A robot's upper arm hangs in a fork. One side is the driven bracket; this part is the other side and carries the arm's support bearing.

Datum: the pitch axis, and the bracket's edge face, on which the part seats.
- Bearing: 15 x 24 x 5 mm, its inner ring fixed on the arm's stub. It stands outward from the seating plane and turns through 200 degrees.
- The arm's width along the axis varies a little, so the bearing must be free to float endways.
- The bracket's edge has M4 threads 37.5 below the axis, at 9, 20 and 31 behind it, and two 4 mm dowels at 1 and 39 behind, standing 6 proud.
- The arm's drum turns 0.5 mm inside the seating plane.
- A fixed rim lies 42 below the axis.
- Radial load up to 630 N, when the yaw drive below gives its full 36 N m.
- It goes on last, from outside.
- 200 a year.

This is a flat plate whose bearing bore must line up with a drive on the far side. So I mill the outline, the bore and the two dowel holes in one set-up, then face the plate to 6 mm. The dowels place it; three M4 screws only clamp.

The bore is 24 mm and 5.4 deep for a 5 mm bearing. The outer ring slides in it and has 0.4 mm to float, so differences in the arm's width don't load the bearing endways. A thin lip round a 21.5 mm opening covers the ring from outside.

Round the axis the plate has a 27 mm radius, and it runs down to a 48 mm wide foot that stops 0.5 mm above the rim. The weakest section is the line of holes: 630 N x 37.5 mm = 24 N m over about 1,300 mm³, or 18 MPa. 7075 has a large reserve and keeps the fits from wearing when the joint is reopened.

CAD program (build123d, mm):

```python
"""Shoulder cheek. The pitch axis runs along y through x = 20, z = 108; the seating plane is y = -29.5. Outward is -y, behind is -x and up is z."""

import math
from functools import cache
from build123d import *

CLEAR = {3: 3.4, 4: 4.5, 5: 5.5, 6: 6.6, 8: 9}
PRESS = 0.02  # goes onto the dowels' diameter, for holes that slip over them
LARGE_L = 51
SMALL_L = 41
OUTPUT_H = 5.5
RECESS = 1
PEG_D = 4
SLIP_HOLE = PEG_D + PRESS
SEAT_H = OUTPUT_H - RECESS  # where a driven bracket begins
J2_X = 20
J2_Z = 108
DRUM_FLOOR = 3
DRUM_RIM = 4
LARGE_HALF, SMALL_HALF = ((DRUM_FLOOR + length + DRUM_RIM) / 2 for length in (LARGE_L, SMALL_L))
CHEEK_T, CHEEK_R, FORK = 6, 27, LARGE_HALF + 0.5
STUB_BEARING_D = 24
STUB_L = 5
STUB_FLOAT = 0.4
FOOT_FLOOR = 11
J1_FRONT = FOOT_FLOOR + LARGE_L
TURRET_Z = J1_FRONT + SEAT_H
TURRET_T = 8
TURRET_HALF = 24
CHEEK_SCREWS = (-11, 0, 11)
CHEEK_DOWELS = (-19, 19)
Y = Vector(0, 1, 0)


def frame(origin, z, x=None):
    return Location(Plane(origin=origin, z_dir=z) if x is None else Plane(origin=origin, z_dir=z, x_dir=x))


def at_y(y):
    """Sketch plane with axes x and z; it extrudes toward -y."""
    return Plane.XZ.offset(-y)


def on_y(y, way, points):
    return [frame((x, y, z), Y * way) for x, z in points]


def polar(r, angle):
    return r * math.cos(math.radians(angle)), r * math.sin(math.radians(angle))


def outline(points, mode=Mode.ADD):
    """A polygon of a sketch, whichever way round its corners are listed."""
    area = sum(a[0] * b[1] - b[0] * a[1] for a, b in zip(points, [*points[1:], points[0]]))
    Polygon(*(points if area > 0 else points[::-1]), align=None, mode=mode)


def near(items, *points):
    """The vertices that lie nearest to the points."""
    return [items.sort_by_distance(p)[0] for p in points]


def tangent(centre, r, point, side):
    """Where a line from the point touches the circle."""
    du, dv = point[0] - centre[0], point[1] - centre[1]
    u, v = polar(r, math.degrees(math.atan2(dv, du) + side * math.acos(r / math.hypot(du, dv))))
    return centre[0] + u, centre[1] + v


def turned(profile, seats=(Location(),), mode=Mode.ADD):
    """A body of revolution about z through (diameter, z) corners, at each seat."""
    body = Solid.revolve(Face(Wire.make_polygon([(d / 2, 0, z) for d, z in profile])), 360, Axis.Z)
    with Locations(*seats):
        add(body, mode=mode)


def sink(seats, *steps):
    """A hole through (diameter, depth) corners, sunk from each seat."""
    turned([(0, -steps[0][1]), *((d, -depth) for d, depth in steps), (0, -steps[-1][1])], seats, Mode.SUBTRACT)


def drilled(seats, d, depth):
    sink(seats, (d, 0), (d, depth))


def bored(seats, d, depth, lead=0.4):
    """A close seat with its lead-in."""
    sink(seats, (d + 2 * lead, 0), (d, lead), (d, depth))


def only(builder):
    return builder.part.solid()


def support_seat(centre):
    """The H7 bore for the bearing on the arm's stub, a 6802; its outer ring slides in, and floats both ways."""
    seat = on_y(-FORK, 1, [centre])
    bored(seat, STUB_BEARING_D, STUB_L + STUB_FLOAT, 0.3)
    drilled(seat, STUB_BEARING_D - 2.5, CHEEK_T)


def shoulder_outline():
    top = TURRET_Z + TURRET_T
    centre, rear, front = (J2_X, J2_Z), (-TURRET_HALF, top), (TURRET_HALF, top + 4)
    with BuildSketch() as s:
        with Locations(centre):
            Circle(CHEEK_R)
        outline([(-TURRET_HALF, TURRET_Z), (TURRET_HALF, TURRET_Z), front, tangent(centre, CHEEK_R, front, 1), centre, tangent(centre, CHEEK_R, rear, -1), rear])
        fillet(near(s.vertices(), front), 7)
    return s.sketch


CHEEK_SEATS = on_y(-FORK - CHEEK_T, -1, [(x, TURRET_Z + TURRET_T / 2) for x in CHEEK_SCREWS])
CHEEK_PINS = [(x, TURRET_Z + TURRET_T / 2) for x in CHEEK_DOWELS]


@cache
def make_shoulder_cheek():
    with BuildPart() as p:
        extrude(at_y(-FORK) * shoulder_outline(), amount=CHEEK_T)
        support_seat((J2_X, J2_Z))
        drilled(CHEEK_SEATS, CLEAR[4], CHEEK_T)
        bored(on_y(-FORK, 1, CHEEK_PINS), SLIP_HOLE, CHEEK_T, 0.3)
    return only(p)


result = make_shoulder_cheek()
```
